A small motor slides into the neck of a toy gearbox. This part keeps it there, through shipping jolts as well.

Distances run along the motor's axis from the gearbox's output shaft; mm.
- Motor: 18 g, 15.1 over its flats, rear face at 50.2. The rear boss is 10 across and 2 high, and the motor's shaft turns in its middle.
- Neck: two flat sides, each 8.7 from the motor's axis, ending at 37.
- Each side has a hook 4 wide and 2 high, from 30.5 to 33.7. It slopes toward the motor and catches at 30.5.
- On one flat the motor has two solder tabs, from 4.5 to 8.8 either side of the middle, at 47. A soldering iron must reach them.
- Fitted by hand without tools, and removable to change a motor.
- 40,000 a year.

The hooks call for a springy U that goes over the motor from behind. Polypropylene suits it because it bends repeatedly without cracking.

The band is 0.8 mm thick and 9 mm wide, so it ends where the solder tabs begin. To pass the hooks, each leg springs out by about 1.9 mm over some 17 mm of free length. The strain is 1.5 x 0.8 x 1.9 / 17² = 0.8%, which is small for this plastic.

Each leg has a window of 4.9 x 4.8 mm. It passes the catch by 0.3 mm, so the bent leg can drop in; the motor may shift by that much. Beside the window 2.1 mm of band remains on either side.

At the back, a 10.2 mm hole fits over the motor's boss and centres the strap. The hole is wider than the band, so the band swells to 12.6 mm there and leaves 1.2 mm round it.

CAD program (FreeCAD, mm):

```python
"""Motor strap."""

import FreeCAD as App
import Part
from FreeCAD import Vector
from math import radians, tan

DRAFT = 0.6  # degrees, on moulded walls
PLAY = 0.2  # loose fits in mouldings
LEAD_IN = 0.3
CASE_W = 18.8
NECK_END, NECK_FLAT = 37, 8.7
HOOK_X = 30.5
HOOK_W = 4
MOTOR_X = 25.2
MOTOR_L = 25
REAR_BOSS = (10, 2)
STRAP_T, STRAP_W, STRAP_R = 0.8, 9, 3
STRAP_START, STRAP_WINDOW_L, STRAP_RING = 28, 4.9, 12.6
STRAP_OVERRUN = 0.3  # each window passes its hook by so much, so that the bent leg drops in


def lean(height):
    """What a drafted wall leans in over its height."""
    return height * tan(radians(DRAFT))


def strap_line(thickness, width):
    """The strap's inner (0) or outer line, in the gearbox's x and z, as a block of the given width; its legs open by the draft."""
    back = MOTOR_X + MOTOR_L + thickness
    mouth = NECK_FLAT + thickness + lean(NECK_END - STRAP_START)
    back_z = mouth - lean(back - STRAP_START)
    y = -width / 2
    line = Part.makePolygon([
        Vector(STRAP_START, y, -mouth),
        Vector(back, y, -back_z),
        Vector(back, y, back_z),
        Vector(STRAP_START, y, mouth),
        Vector(STRAP_START, y, -mouth),
    ])
    block = Part.Face(line).extrude(Vector(0, width, 0))
    corners = [e for e in block.Edges
               if e.CenterOfMass.x > back - 0.01 and abs(e.CenterOfMass.z) > back_z / 2]
    return block.makeFillet(STRAP_R + thickness, corners)


strap = strap_line(STRAP_T, STRAP_W).cut(strap_line(0, 2 * STRAP_W))

rear = Vector(MOTOR_X + MOTOR_L, 0, 0)
ring = Part.makeCylinder(STRAP_RING / 2, STRAP_T, rear, Vector(1, 0, 0))
ring = ring.common(Part.makeBox(STRAP_T, 2 * STRAP_RING, STRAP_W,
                                rear - Vector(0, STRAP_RING, STRAP_W / 2)))
strap = strap.fuse(ring).removeSplitter()
strap = strap.cut(Part.makeCylinder((REAR_BOSS[0] + PLAY) / 2, STRAP_T, rear, Vector(1, 0, 0)))

window_w = HOOK_W + 4 * PLAY
window = Part.makeBox(STRAP_WINDOW_L, window_w, 2 * CASE_W,
                      Vector(HOOK_X - STRAP_OVERRUN, -window_w / 2, -CASE_W))
window = window.makeFillet(LEAD_IN, [e for e in window.Edges if e.Length > CASE_W])
strap = strap.cut(window).removeSplitter()

result = strap
Part.show(result)
```
